Heights run from the tube's output end.
- Leads three wires through a robot joint's hollow motor shaft and carries the output's encoder ring.
- 0 to 5 mm: bonded into a Ø12 bore in the output flange, whose inner face lies at 5.
- Around it, the motor shaft (bore Ø19) turns at up to 3,030 rpm.
- 82 to 86 mm: ball bearing 12 × 18 × 4, inner ring Ø13.8 outside.
- Above the bearing: a shim, then the encoder ring with a Ø12 D bore, its flat 5.6 mm from the axis. The ring's body lies from 90.3 to 92.6.
- The ring must come off for service; 3.5 mm of height is left above it.
- The wires are 1.4 mm thick and come with plugs up to 5.8 mm across, threaded one after another.
- Needed: 6,000 a year.

The last plug passes beside two wires already in place: 5.8 + 1.4 = 7.2 mm. A Ø9 bore gives it room. Outside I use Ø14, which leaves 2.5 mm all round to the spinning shaft.

The tube is turned from 6061. Its lower end steps down to Ø11.95 for the bond, and the step stops on the flange's inner face. At the top a Ø12 journal carries bearing, shim and ring. A 0.2 mm chamfer brings the shoulder under the bearing down to Ø13.6, inside the inner ring's Ø13.8, so it touches only that ring. A larger chamfer takes off too much: the ring's own bore edge has a chamfer of about 0.3 mm, so its flat face starts at Ø12.6. With 0.6 mm off the shoulder, only 0.1 mm of that face would bear on it; with 0.2 mm off, 0.5 mm does.

An M12 × 0.5 thread at the end takes a thin nut that clamps the whole stack against that shoulder and lets the ring come off again. The fine pitch suits the 1.5 mm wall. A milled flat, 0.4 mm deep, clocks the ring and leaves 1.1 mm of wall.

The model, in build123d:

```python
"""Large wire tube. Bonded into the output flange; its far end runs in a bearing, and has a flat and a thread for the output encoder and its nut.
Drawn in the joint's frame: the output end, where the brief's heights start, lies at z = -65."""

from dataclasses import dataclass
from math import pi
from build123d import *

BEARING_FIT = 0.005
BOND = 0.025
BREAK = 0.2  # broken edge
SEAM_GAP = 0.5
RING_SEAT = 1.3
FLANGE_T = 3
PILOT_H = 2
WINDING_H = 3
PRELOAD_GAP = 1.2
SNAP_T = 1
SNAP_LAND = 1.2
END_FLOAT = 0.1
BEARING_FLANGE = (59, 6)
BEARING_GAP = 0.5
OUTPUT_SINK = 2.5
SEAL_SINK, SEAL_WALL, TUBE_SEAT_L, TUBE_FLAT = 0.5, 2.5, 5, 0.4
BRIDGE_PILLARS = (25, 12)  # under and over the cable bridge
BOARD_PILLAR = 22
BOARD_T = 1.6
CATCH_H = 2.3
CATCH_L = 8
CATCH_CLEAR = 0.6
GUIDE_FLOOR = 1
CATCH_SPRING = {"wire": 0.25, "outer": 3.6, "active_coils": 5, "free_length": 8.5, "fitted_length": 4}
BRAKE_SPRING_H = 1.2
SHIM_T = 1
TUBE_PITCH = 0.5
SHIM = {28: 40, 20: 28, 18: 25, 16: 22}  # DIN 988
ENCODER_T, TUBE_END = 2.3, 4.5
READER_H, AIR_GAP, ENCODER_SHIM = 0.9, 0.3, 0.3  # each ring's shim is chosen at assembly to give this air gap
ENCODER_GAP = READER_H + AIR_GAP
POLE_PAIRS, TRACK_PITCH = 32, 3.6  # master track of each encoder ring, and how far inside it the nonius track lies
BRIDGE_RISE = 6.5
LIP = 1
SKIRT = 1.2


@dataclass(frozen=True)
class Module:
    """One size of joint. Z is its axis, with the output below and the cap above; the side port lies on +X at z = 0."""

    name: str
    r: float  # barrel
    seam: float  # end face of the port that the output carries
    port: float  # end face of the side port
    band: float  # length of the ring seat
    blend: float
    rim: tuple  # height and slope of the cap's joint face
    crown: tuple  # height and slope of the cap's top
    cap_taper: float
    cap_pillar: int
    seam_screws: tuple  # count, thread, length
    gear_r: float
    gear_screws: tuple  # count, thread, length, circle
    output_screws: tuple  # the same, then the place of the first screw in pitches, unless that is a half
    pitch_r: float
    spline_r: float
    stack: tuple  # output flange above the seam, circular spline, output bearing, flexspline brim
    motor: tuple  # stator diameter, stack length, rotor diameter
    bearing: tuple  # number, bore, outside, width, inner ring
    seal: tuple  # bore, outside, width
    output_seal: tuple
    shaft_bore: float
    tube: tuple  # outside, bore
    tube_bearing: tuple
    preload: tuple  # wave washer: strip, squeeze
    friction: tuple
    star: tuple  # arms, their width at the ring, radius at their root
    encoder: tuple  # reader, pole width, bore and outside of the magnetic ring
    torque: tuple  # lasting and peak, N m
    speed: int
    amperes: float  # of the motor, at its peak
    plug: str  # series of the motor plug

    port_r = property(lambda m: m.r - 0.5)
    seat_r = property(lambda m: m.r - RING_SEAT)
    mouth_r = property(lambda m: max(m.gear_r, m.r - 3))
    spigot_r = property(lambda m: m.mouth_r - 2)
    spigot_in = property(lambda m: m.spigot_r - m.seam_screws[1] - 2)
    spigot_l = property(lambda m: m.band + 0.5)
    slim = property(lambda m: m.gear_r - m.spline_r <= 5)  # no room for the rollers between the two screw circles
    diaphragm_r = property(lambda m: m.spline_r if m.slim else m.spline_r + 1.5)
    stator_r = property(lambda m: m.motor[0] / 2)
    shaft_r = property(lambda m: m.bearing[1] / 2)
    bearing_r = property(lambda m: m.bearing[2] / 2)
    tube_seat = property(lambda m: m.tube_bearing[1] / 2)
    boss_r = property(lambda m: m.output_seal[1] / 2 + SEAL_WALL)
    collar_r = property(lambda m: m.shaft_r + 4.5)
    encoder_r = property(lambda m: m.encoder[3] / 2)
    reader_r = property(lambda m: POLE_PAIRS * m.encoder[1] / pi - TRACK_PITCH / 2)
    preload_spring = property(lambda m: (m.bearing_r - 2, m.bearing_r - 0.15, PRELOAD_GAP, *m.preload))
    brake_spring = property(lambda m: (m.shaft_r + 2, m.collar_r, BRAKE_SPRING_H, *m.friction))
    motor_shim = property(lambda m: (m.encoder[2], SHIM[m.encoder[2]]))
    output_shim = property(lambda m: (m.tube_bearing[1], m.tube_bearing[4] - 0.1))
    hub_d = property(lambda m: m.bearing[1] + 3)
    skirt_in = property(lambda m: m.r + LIP - SKIRT)
    post_r = property(lambda m: m.r - 8)
    brake_r = property(lambda m: m.r - 10.5)
    wire_r = property(lambda m: m.r - 6.3)
    socket_r = property(lambda m: max(m.r - 15.5, m.encoder_r + 3.7))
    board_r = property(lambda m: m.r - 4.7)
    z_mouth = property(lambda m: m.seam + SEAM_GAP)
    z_spline = property(lambda m: m.seam + m.stack[0])
    z_floor = property(lambda m: m.z_spline - SEAL_SINK - m.output_seal[2])
    z_boss = property(lambda m: m.z_floor - TUBE_SEAT_L)
    z_bearing = property(lambda m: m.z_spline + m.stack[1])
    z_brim = property(lambda m: m.z_bearing + m.stack[2])
    z_outer_ring = property(lambda m: m.z_bearing + BEARING_FLANGE[1] + BEARING_GAP if m.slim else m.z_bearing)
    z_output_screws = property(lambda m: m.seam - m.spigot_l + OUTPUT_SINK if m.slim else m.seam - 1)
    z_front = property(lambda m: m.z_brim + m.stack[3])
    z_shelf = property(lambda m: m.z_front + FLANGE_T)
    z_preload = property(lambda m: m.z_shelf - m.bearing[3] - PRELOAD_GAP)
    z_seal = property(lambda m: m.z_preload - SEAL_SINK - m.seal[2])
    z_iron = property(lambda m: m.z_shelf + 1 + WINDING_H)
    z_step = property(lambda m: m.z_iron + m.motor[1])
    z_pilot = property(lambda m: m.z_step + WINDING_H + 1)
    z_rear = property(lambda m: m.z_pilot + PILOT_H)
    z_deck = property(lambda m: m.z_rear + FLANGE_T)
    z_locating = property(lambda m: m.z_pilot + SNAP_LAND + SNAP_T + END_FLOAT)
    z_lip = property(lambda m: m.z_locating + m.bearing[3])
    z_catch = property(lambda m: m.z_deck + GUIDE_FLOOR + CATCH_SPRING["fitted_length"])
    z_rod = property(lambda m: m.z_catch + CATCH_L + CATCH_H)
    z_star = property(lambda m: m.z_rod + CATCH_CLEAR)
    z_shim = property(lambda m: m.z_star - BRAKE_SPRING_H - SHIM_T)
    z_board = property(lambda m: m.z_deck + BOARD_PILLAR)
    z_top = property(lambda m: m.z_board + BOARD_T)
    z_motor_ring = property(lambda m: m.z_board - ENCODER_GAP - ENCODER_T)
    z_ring_seat = property(lambda m: m.z_motor_ring - ENCODER_SHIM)
    z_hub_top = property(lambda m: m.z_ring_seat + ENCODER_T)
    z_steady = property(lambda m: m.z_hub_top - m.tube_bearing[3])
    z_shaft = property(lambda m: (m.z_floor + 0.6, m.z_steady - 1))
    z_output_ring = property(lambda m: m.z_top + ENCODER_GAP)
    z_bridge = property(lambda m: m.z_deck + BRIDGE_PILLARS[0])
    z_eye = property(lambda m: m.z_bridge + BRIDGE_RISE)
    output_thread = property(lambda m: BEARING_FLANGE[1] if m.slim else 8.5)
    hub_thread = property(lambda m: (m.z_lip, m.z_shim + SHIM_T))
    tube_thread = property(lambda m: (m.z_output_ring + ENCODER_T - 1.5 * TUBE_PITCH, m.z_output_ring + TUBE_END))


LARGE = Module(
    "Large", r=45.5, seam=-59.5, port=60.5, band=8.5, blend=5, rim=(32, 24), crown=(53.5, 9), cap_taper=2,
    cap_pillar=50, seam_screws=(10, 4, 10), gear_r=40, gear_screws=(12, 3, 25, 74), output_screws=(16, 3, 20, 54),
    pitch_r=21.6, spline_r=30, stack=(4, 7, 14.5, 2.5), motor=(60, 16, 36), bearing=(6805, 25, 37, 7, 28.8),
    seal=(25, 32, 4), output_seal=(24, 32, 4), shaft_bore=19, tube=(14, 9), tube_bearing=(6701, 12, 18, 4, 13.8),
    preload=(0.4, 1.3), friction=(0.7, 0.5), star=(3, 4, 7.5), encoder=("iC-MU150", 1.5, 20, 34),
    torque=(44, 54), speed=180, amperes=6.1, plug="VH")
BOTTOM = (Align.CENTER, Align.CENTER, Align.MIN)


def outline(corners, plane=Plane.XZ):
    """A closed sketch through corners (u, v), (u, v, chamfer) or (u, v, 0, radius); on XZ it is a half section."""
    with BuildSketch(plane) as sketch:
        with BuildLine():
            Polyline([c[:2] for c in corners], close=True)
        make_face()
        for u, v, *size in corners:
            if size:
                corner = sketch.vertices().sort_by_distance((u, v))[0]
                chamfer(corner, size[0]) if size[0] else fillet(corner, size[1])
    return sketch.sketch


m = LARGE

outside, bore, seat, journal = m.tube[0] / 2, m.tube[1] / 2, m.tube_seat - BOND, m.tube_seat - BEARING_FIT
high = m.z_output_ring + TUBE_END
shoulder = m.tube_bearing[4] / 2 - 0.1  # just inside the bearing's inner ring, well outside its chamfered bore edge
with BuildPart() as tube:
    revolve(outline([(bore, m.z_boss, 0.3), (seat, m.z_boss, 0.3), (seat, m.z_floor), (outside, m.z_floor),
                     (outside, m.z_steady, outside - shoulder), (journal, m.z_steady), (journal, high, 0.3), (bore, high, BREAK)]))
    with Locations((m.tube_seat - TUBE_FLAT + 1, 0, m.z_output_ring)):
        Box(2, m.tube[0], TUBE_END, align=BOTTOM, mode=Mode.SUBTRACT)

result = tube.part
```
